Two ring-shaped electromagnets hold a vacuum pump's floating rotor at its height by pulling on a disc at its lower end. Depths are from a shoulder on the rotor's spindle.

- Spindle: steel, seat 12.012 mm across, 15.85 mm long, below a 14.7 mm shoulder. A screw with an 18 mm head clamps the disc from below.
- Magnets: faces at depths 10.85 and 16.85 mm, bore 22 mm. Each has an inner pole out to 37 mm diameter, a coil groove to 63 mm and an outer pole beyond. The space between them is 72 mm across.
- Pull: 31 N steady, either way.
- Touchdown bearing: 15 mm bore, its lower face 0.15 mm above the shoulder. It must catch the rotor there, before the disc touches a magnet.
- Speed: 50,000 rpm, in vacuum.
- The rotor's balance is trimmed here, and the disc comes off for bearing service.
- 400 a year.

The disc must be magnetic and also survive its own speed. At the bore, spinning causes about 0.825 × 7850 × 5236² × 0.035² = 217 MPa. Hardened and tempered 42CrMo4 carries that. It is turned, nickel plated 5 µm thick against rust, and its bore ground last: plating left there would add 0.010 mm to an interference of 0.012 mm.

At 70 mm across, it covers about 7 cm² of the outer pole, matching the inner one, and clears the surrounding wall by 1 mm. At 5 mm thick it floats with 0.5 mm on each side, and keeps 0.35 mm when the rotor has landed.

An 18 mm hub rises through the upper magnet to the spindle's shoulder, where its end face lands on the bearing. It also keeps the disc centred: the flat part's bore opens by 12 × 217/210,000 = 0.012 mm at speed, all of its interference, while the slim hub hardly grows.

Six M3 holes on a 50 mm circle take trim screws or a puller. They face the coil grooves, so the pole areas stay whole.

The model, in FreeCAD:

```python
"""Thrust disc. Goes on warm and has no play; its holes take trim screws, the fitter's holder and a puller.

z = 0 is the disc's lower face and z points up; the spindle's shoulder is at z = 16.35."""

import FreeCAD as App
import Part
from FreeCAD import Vector
import math

BASE_Z = 45
BASE_RECESS = 5
TRIM_HOLES = 6
CATCH_FLOAT = 0.15
THRUST_GAP = 0.5
TRACK_D = 18
PLATE_T = 14
YOKE_T = 11
POT_D = 50
THRUST_D = 70
THRUST_T = 5
THRUST_BORE = 12
PLATE_Z = BASE_Z + BASE_RECESS - PLATE_T
YOKE_SPACING = THRUST_T + 2 * THRUST_GAP
YOKE_Z = PLATE_Z - 2 * YOKE_T - YOKE_SPACING
THRUST_Z = YOKE_Z + YOKE_T + THRUST_GAP
THRUST_HUB_H = PLATE_Z - CATCH_FLOAT - THRUST_Z


def section(*corners):
    """Half section of a round piece from corners (diameter, height); a third number is a chamfer."""
    points = [Vector(d / 2, 0, z) for d, z, *_ in corners]
    outline = []
    for i, corner in enumerate(corners):
        point = points[i]
        if len(corner) == 3:
            size = corner[2]
            for neighbour in (points[i - 1], points[(i + 1) % len(points)]):
                outline.append(point + (neighbour - point).normalize() * size)
        else:
            outline.append(point)
    return Part.Face(Part.makePolygon(outline + outline[:1]))


stock = 0

bore = THRUST_BORE - stock
profile = section((bore, 0), (THRUST_D, 0, 0.3), (THRUST_D, THRUST_T, 0.3), (TRACK_D, THRUST_T),
                  (TRACK_D, THRUST_HUB_H, 0.3), (bore, THRUST_HUB_H, 0.3 + stock / 2))
disc = profile.revolve(Vector(0, 0, 0), Vector(0, 0, 1), 360)

holes = []
for i in range(TRIM_HOLES):
    angle = 2 * math.pi * i / TRIM_HOLES
    position = Vector(POT_D / 2 * math.cos(angle), POT_D / 2 * math.sin(angle), -1)
    holes.append(Part.makeCylinder(3 / 2, THRUST_T + 2, position))
disc = disc.cut(holes)

result = disc
Part.show(result)
```
